- Main body shell of an inspection drone, 60 a year. It keeps rain off the electronics and lets cooling air in.
- Datum: x = 0 on the centreline, y = 0 midway between the rotors, nose toward −y, z from the ground; mm.
- Lower shell: seam at z = 292, M3 screws from below at (±40, −127), (±66, −50), (±14, 165).
- Cover: seam at z = 412, outline through (±38, −142), (±75, −92), (±75, 92), (±26, 176); M2.5 screws at (±44, −123), (±70, −5), (±19, 169); 1.5 foam seal squeezed to 1.
- Frame plate inside: to x = ±70.5, top at z = 306.5.
- Arm necks: 27 across, at z = 292, toward (±328, ±328), 38° from x in front, 42° behind. At each neck's outer end the arm's sleeve, 33 square with 4 mm corners, meets the shell's stub, 308 from the rotor's axis.
- Battery: 84 × 64, underside z = 311, enters from the tail. Its door closes the tail behind y = 136, from z = 300 to 402. It has M3 screws at x = 0, z = 305 and 397, each through a pilot 8 wide and 3 long; the upper pilot is 8.6 high.
- Nose sensors: plate at y = −118, screws at x = ±15, z = 318 and 392; lenses at z = 378 and 331 ± 5.5.
- Stop button: 12 barrel, in the tail facet at (57.5, 122, 394).
- All screws into this shell hold in heat-set inserts, 4 long: M3 in 4 mm holes, M2.5 (cover and nose sensors) in 3.5 mm holes.

This is an open shell about 330 mm long that must lie flat on two seams. PETG shrinks less than ASA, so it is printed in that, standing on its lower seam, and painted. Walls are 2 mm.

The seal needs a ledge all round the top. Its underside slopes at 45°, so it grows out of the wall layer by layer, except over the door's opening. No wall stands below it there: the lintel starts in the air at z = 390.4 and the rest at z = 402, both flat underneath, so they are printed on supports. Six round spigots, 6 mm across, rise around the cover's screws and locate it.

The door's lower pocket is round, 8.3 mm, and locates. The upper one is drawn out 0.6 mm up and down and only stops the door turning, because a second round pocket would bind when the print shrinks. A sill lets the battery slide in level.

Air enters through 34 gills of 5 × 3 mm, 444 mm² in all. They sit under the flank's overhang and face downward, away from rain. They are cut square to the sloping wall, which leaves no feather edges.

The model, in CadQuery:

```python
"""Upper hull."""

import math
import cadquery as cq

MOTOR_XY = 328  # the four rotors stand on a square
ARM_Z = 292  # arm axes, and the seam between the hulls
SWEEP = {-1: 38, 1: 42}  # front and rear arms, from the x axis
CORNERS = [(-1, -1), (1, -1), (1, 1), (-1, 1)]  # front right, front left, rear left, rear right
INSERT_SUNK = 0.2
PILOT_D, PILOT_H, PILOT_PLAY = 6, 1, 0.3  # spigots round the cover's screws, which locate it; the play is that of the door's pilots in their pockets
WALL = 2
NOSE_Y, TAIL_Y, SIDE_X = -142, 176, 75
PLAN = [(38, NOSE_Y), (SIDE_X, -92), (SIDE_X, 92), (26, TAIL_Y)]  # left half
PLAN_R = 4
BELLY_Z, BELLY_INSET = 259, 16
STUB, STUB_R = 33, 4  # section of the waist, its stubs and the sleeves
WAIST_LOW, WAIST_TOP = ARM_Z - STUB / 2, ARM_Z + STUB / 2
BLENDS = [38, 20, 45, 12]  # waist radii: nose to stub, stub to flank, flank to rear stub, rear stub to tail
RAMP_END = 352
RAMP = [(-1.2, 319, 9.5), (1, 330, 12.8), (4, 337, 15.5), (9, 341.5, 17.3), (18, 345.3, 18.5)]  # front stub into the shoulder: rise, start along the arm, half width
FLANK_X, FLANK_FRONT, FLANK_LOW, FLANK_TOP = 67, -90, 316, 381  # sunk panel
COVER_Z = 412
SEAM = 0.4  # chamfer at each seam
COVER_SCREWS = [(s * x, y) for x, y in ((44, -123), (70, -5), (19, 169)) for s in (-1, 1)]
COVER_HEADINGS = [216.5, -36.5, 180, 0, 90, 90]  # of the wall beside each screw
GASKET_IN = 8.5
GASKET_ROOM = 1
HULL_SCREWS = [(s * x, y) for x, y in ((40, -127), (66, -50), (14, 165)) for s in (-1, 1)]
DOOR_Y = 136
DOOR_LOW = 300
DOOR_TOP = 402
DOOR_SCREW_Z = (305, 397)
DOOR_PILOT_D = 8
DOOR_PILOT_L = 3
SILL_L = 16
DOOR_POCKET_SLOT = 0.6
BUTTON_AT = (57.5, 122, 394)  # arming and stop button on the left tail facet
LENS_Z, LENS_HOLE = 378, 16
RANGER_Z, RANGER_PITCH, RANGER_HOLE = 331, 11, 10
SENSOR_Y = -118  # face that the nose sensors stand on
SENSOR_POSTS = [(x, z) for x in (-15, 15) for z in (318, 392)]
INLET_X, INLET_L, INLET_W, INLET_PITCH, INLETS = 71, 5, 3, 7, 17  # gills that face down under the flank's overhang
PLATE_T = 2
FRAME_GAP = 25
FRAME_TOP = ARM_Z + FRAME_GAP / 2
FRAME_OVER = FRAME_TOP + PLATE_T
FRAME_X, FRAME_SIDE = 70.5, (-24, 80)  # the plates' half width, and from where to where the hull makes room for it
ROOT_AT = 308  # seam of stub and sleeve, from the motor along the arm
NECK_D = 27
BATTERY_Z = 311
BUTTON_BARREL = 12


def on_arm(corner, along, across=0):
    """A point in plan: along the arm from its motor, and across it toward the flank."""
    (sx, sy), a = corner, math.radians(SWEEP[corner[1]])
    return (sx * (MOTOR_XY - along * math.cos(a) + across * math.sin(a)), sy * (MOTOR_XY - along * math.sin(a) - across * math.cos(a)))


def arm_place(corner):
    (x0, y0), (x1, y1) = on_arm(corner, 0), on_arm(corner, 1)
    return cq.Location(cq.Vector(x0, y0, ARM_Z), cq.Vector(0, 0, 1), math.degrees(math.atan2(y1 - y0, x1 - x0)))


TAIL_NORMAL = cq.Vector(PLAN[3][1] - PLAN[2][1], PLAN[2][0] - PLAN[3][0], 0).normalized()


def level(z):
    return cq.Workplane("XY", origin=(0, 0, z))


def across(y):
    """The plane of x and z at y; its normal points to the nose."""
    return cq.Workplane("XZ", origin=(0, y, 0))


def post(d, z0, z1, spots):
    return level(z0).pushPoints(spots).circle(d / 2).extrude(z1 - z0)


def peg(d, start, way, length):
    return cq.Workplane(cq.Plane(origin=start, normal=way)).circle(d / 2).extrude(length)


def block(xs, ys, zs):
    sizes = [abs(b - a) for a, b in (xs, ys, zs)]
    return cq.Workplane("XY", origin=(min(xs), min(ys), min(zs))).box(*sizes, centered=False)


def outline(points, workplane):
    """A wire through points (x, y), or (x, y, radius) where the corner is rounded."""
    face = cq.Face.makeFromWires(cq.Wire.makePolygon([cq.Vector(*p[:2]) for p in points], close=True))
    for x, y, *r in points:
        if r and r[0]:
            corner = min(face.Vertices(), key=lambda v: (v.Center() - cq.Vector(x, y)).Length)
            face = face.fillet2D(r[0], [corner])
    return workplane.newObject([face.outerWire().moved(cq.Location(workplane.plane))]).toPending()


def loft(sections, ruled=False):
    return cq.Workplane(obj=cq.Solid.makeLoft([s.val() for s in sections], ruled))


def both_sides(half):
    return [*half, *[(-p[0], *p[1:]) for p in reversed(half)]]


def inset_by(points, by):
    """The corners of an anticlockwise polygon whose sides have moved inward."""
    out = []
    for a, b, c in zip(points[-1:] + points[:-1], points, points[1:] + points[:1]):
        m, n = (cq.Vector(p[1] - q[1], q[0] - p[0]).normalized() for p, q in ((a, b), (b, c)))
        shift = (m + n) * (by / (1 + m.dot(n)))
        out.append((b[0] + shift.x, b[1] + shift.y))
    return out


def plan(z, inset=0):
    return outline([(*p, PLAN_R) for p in inset_by(both_sides(PLAN), inset)], level(z))


def waist_plan(z, wall):
    """The band round the fuselage with its four stubs."""
    def meet(corner, side, a, b):
        p, q = cq.Vector(*on_arm(corner, ROOT_AT, side)), cq.Vector(*on_arm(corner, ROOT_AT + 1, side))
        normal = cq.Vector(b[1] - a[1], a[0] - b[0])
        return (p + (q - p) * ((cq.Vector(*a) - p).dot(normal) / (q - p).dot(normal))).toTuple()[:2]
    front, rear, h, core = CORNERS[1], CORNERS[2], STUB / 2, inset_by(both_sides(PLAN), 0.2)  # the blends run out just inside the fuselage
    half = [meet(front, -h, core[-1], core[0]), on_arm(front, ROOT_AT, -h), on_arm(front, ROOT_AT, h), meet(front, h, *core[1:3]),
            meet(rear, h, *core[1:3]), on_arm(rear, ROOT_AT, h), on_arm(rear, ROOT_AT, -h), meet(rear, -h, *core[2:4]), core[3]]
    radii = [BLENDS[0] + wall, 0, 0, BLENDS[1] + wall, BLENDS[2] + wall, 0, 0, BLENDS[3] + wall, PLAN_R + 2]
    return outline([(*p, r) for p, r in zip(inset_by(both_sides(half), wall), radii + radii[::-1])], level(z))


def ramp_section(rise, start, half):
    wide = half + (RAMP_END - start) / 2
    return outline([(start, -half, 5), (RAMP_END, -wide), (RAMP_END, wide), (start, half, 5)], level(STUB / 2 + rise))


def hull_body(wall=0):
    """The fuselage up to the cover; with a wall, the room inside it."""
    lean = wall * (math.sqrt(2) - 1)
    waist = waist_plan(WAIST_LOW + wall, wall).extrude(STUB - 2 * wall)
    if not wall:
        ends = [cq.Vector(*on_arm(c, ROOT_AT), z) for c in CORNERS for z in (WAIST_LOW, WAIST_TOP)]
        waist = waist.edges().filter(
            lambda e: abs(e.Center().z - ARM_Z) > 1 and min((e.Center() - p).Length for p in ends) > 1
        ).fillet(STUB_R)
    hull = loft([plan(BELLY_Z + wall, BELLY_INSET + lean), plan(WAIST_LOW + lean, wall), plan(COVER_Z + wall, wall)], ruled=True)
    x, out = FLANK_X - wall, SIDE_X + 1
    ledge = (SIDE_X - STUB_R - wall, WAIST_TOP - 1 - lean)
    flank = [(out, ledge[1] - out + ledge[0]), ledge, (x, FLANK_LOW - lean, 5),
             (x, FLANK_TOP + lean, 3), (out, FLANK_TOP + lean + out - x)]
    for s in (-1, 1):
        hull = hull.cut(outline([(s * p[0], *p[1:]) for p in flank], across(FLANK_FRONT - wall)).extrude(FLANK_FRONT - TAIL_Y))
    hull = hull.union(waist)
    if not wall:
        for corner in CORNERS[:2]:
            sections = [ramp_section(*section).val().moved(arm_place(corner)) for section in RAMP]
            hull = hull.union(cq.Workplane(obj=cq.Solid.makeLoft(sections)))
    return hull


def screw_lobes(z0, z1):
    """Bosses for the screws between the hulls, each tied to the nearest wall."""
    lobes = post(10.5, z0, z1, HULL_SCREWS)
    for (x, y), way in zip(HULL_SCREWS, [(0, -1), (0, -1), (-1, 0), (1, 0), (0, 1), (0, 1)]):
        reach = [NOSE_Y + 1 - y, 0, TAIL_Y - 1 - y][way[1] + 1]
        lobes = lobes.union(block(*(((x, way[0] * (SIDE_X - 1)), (y - 1.5, y + 1.5)) if way[0] else ((x - 1.5, x + 1.5), (y, y + reach))), (z0, z1)))
    return lobes


def door_plan():
    """The tail behind the door's edges, which are square to the wall."""
    along = (cq.Vector(*PLAN[3]) - cq.Vector(*PLAN[2])).normalized()
    edge = cq.Vector(*PLAN[2]) + along * ((DOOR_Y - PLAN[2][1]) / along.y)
    inner, outer = ((edge + TAIL_NORMAL * s).toTuple()[:2] for s in (-2 * WALL, WALL))
    return outline(both_sides([inner, outer, (outer[0], TAIL_Y + 1)]), level(DOOR_LOW))


def door_pegs(d, y, length, slot):
    """From y toward the nose at the door's screws: the lower one is round and locates the door, the upper one is oblong and only clocks it."""
    return (
        across(y)
        .moveTo(0, DOOR_SCREW_Z[0]).circle(d / 2)
        .moveTo(0, DOOR_SCREW_Z[1]).slot2D(2 * slot + d, d, 90)
        .extrude(length)
    )


seat = COVER_Z - GASKET_ROOM
room = hull_body(WALL).cut(block((-SIDE_X, SIDE_X), (NOSE_Y, TAIL_Y), (seat - 9, COVER_Z + 5)))
room = room.union(loft([plan(seat - 9, WALL), plan(seat - 2, GASKET_IN + 0.5), plan(seat, GASKET_IN + 0.5)], ruled=True))  # ledge for the gasket
for spot, heading in zip(COVER_SCREWS[:4], COVER_HEADINGS):  # lobes on gussets
    a = math.radians(heading)
    gusset = (
        cq.Workplane("XY", origin=(*spot, seat - 8)).circle(12.5 / 2)
        .workplane(offset=-13).center(5.2 * math.cos(a), 5.2 * math.sin(a)).circle(0.5)
        .loft()
    )
    room = room.cut(post(12.5, seat - 8, seat, [spot])).cut(gusset)
room = room.union(plan(seat, WALL).extrude(5))
room = room.union(block((-FRAME_X - 0.5, FRAME_X + 0.5), FRAME_SIDE, (ARM_Z, FRAME_OVER + 0.4)))  # clears the frame's upper plate
room = room.cut(screw_lobes(ARM_Z - 1, ARM_Z + 7.5))
sill, face = BATTERY_Z - 0.2, TAIL_Y - WALL  # the battery slides level from the sill onto its rails
sill_points = [(TAIL_Y - SILL_L, ARM_Z - 1), (TAIL_Y, ARM_Z - 1), (TAIL_Y, sill - 0.8), (face, sill - 0.8), (face - 2, sill), (TAIL_Y - SILL_L, sill)]
room = room.cut(cq.Workplane("YZ").polyline(sill_points).close().extrude(20, both=True))
room = room.cut(block((-20, 20), (TAIL_Y - SILL_L, TAIL_Y), (DOOR_SCREW_Z[1] - DOOR_POCKET_SLOT - 6, seat - 1)))  # lintel
room = room.cut(block((-SIDE_X, SIDE_X), (TAIL_Y - 14, TAIL_Y), (DOOR_TOP, seat)))
for x, z in SENSOR_POSTS:
    gusset = [(NOSE_Y, z + 4), (SENSOR_Y, z + 4), (SENSOR_Y, z - 4), (NOSE_Y, z - 25)]
    room = room.cut(cq.Workplane("YZ", origin=(x, 0, 0)).polyline(gusset).close().extrude(4, both=True))

doorway = door_plan().extrude(DOOR_TOP - DOOR_LOW).cut(plan(ARM_Z, WALL).extrude(COVER_Z - ARM_Z))

hull = (
    hull_body()
    .intersect(block((-2 * SIDE_X, 2 * SIDE_X), (-2 * TAIL_Y, 2 * TAIL_Y), (ARM_Z, COVER_Z)))
    .faces("<Z").edges().chamfer(SEAM)
    .faces(">Z").edges().chamfer(SEAM)
    .cut(room)
    .cut(doorway)
    .union(post(PILOT_D, seat, COVER_Z + PILOT_H, COVER_SCREWS))
    .cut(post(3.5, COVER_Z - 5, COVER_Z + PILOT_H, COVER_SCREWS))
    .cut(post(4, ARM_Z, ARM_Z + 6, HULL_SCREWS))
)
for corner in CORNERS:
    start = cq.Vector(*on_arm(corner, ROOT_AT - 1), ARM_Z)
    hull = hull.cut(peg(NECK_D + 0.6, start, cq.Vector(*on_arm(corner, ROOT_AT), ARM_Z) - start, 8))
hull = hull.cut(door_pegs(DOOR_PILOT_D + PILOT_PLAY, face, DOOR_PILOT_L + INSERT_SUNK, DOOR_POCKET_SLOT))
hull = hull.cut(across(face).pushPoints([(0, z) for z in DOOR_SCREW_Z]).circle(2).extrude(DOOR_PILOT_L + 7))
for s in (-1, 1):  # gills square to the sloping wall, so that they leave no feather edge
    overhang = cq.Plane(origin=(s * INLET_X, 0, FLANK_TOP + INLET_X - FLANK_X), xDir=(s, 0, 1), normal=(-s, 0, 1))
    hull = hull.cut(cq.Workplane(overhang).rarray(1, INLET_PITCH, 1, INLETS).slot2D(INLET_L, INLET_W).extrude(WALL + 0.5))
hull = hull.cut(across(SENSOR_Y).pushPoints(SENSOR_POSTS).circle(3.5 / 2).extrude(6))
hull = hull.cut(across(NOSE_Y).moveTo(0, LENS_Z).circle(LENS_HOLE / 2).extrude(-WALL))
hull = hull.cut(across(NOSE_Y).moveTo(0, RANGER_Z).slot2D(RANGER_PITCH + RANGER_HOLE + 0.5, RANGER_HOLE + 0.5, 90).extrude(-WALL))
hull = hull.cut(peg(BUTTON_BARREL + 0.2, cq.Vector(*BUTTON_AT) + TAIL_NORMAL, TAIL_NORMAL * -1, 5))

# nose toward +x, as it lies on the printer's bed
result = hull.rotate((0, 0, 0), (0, 0, 1), 90)
```
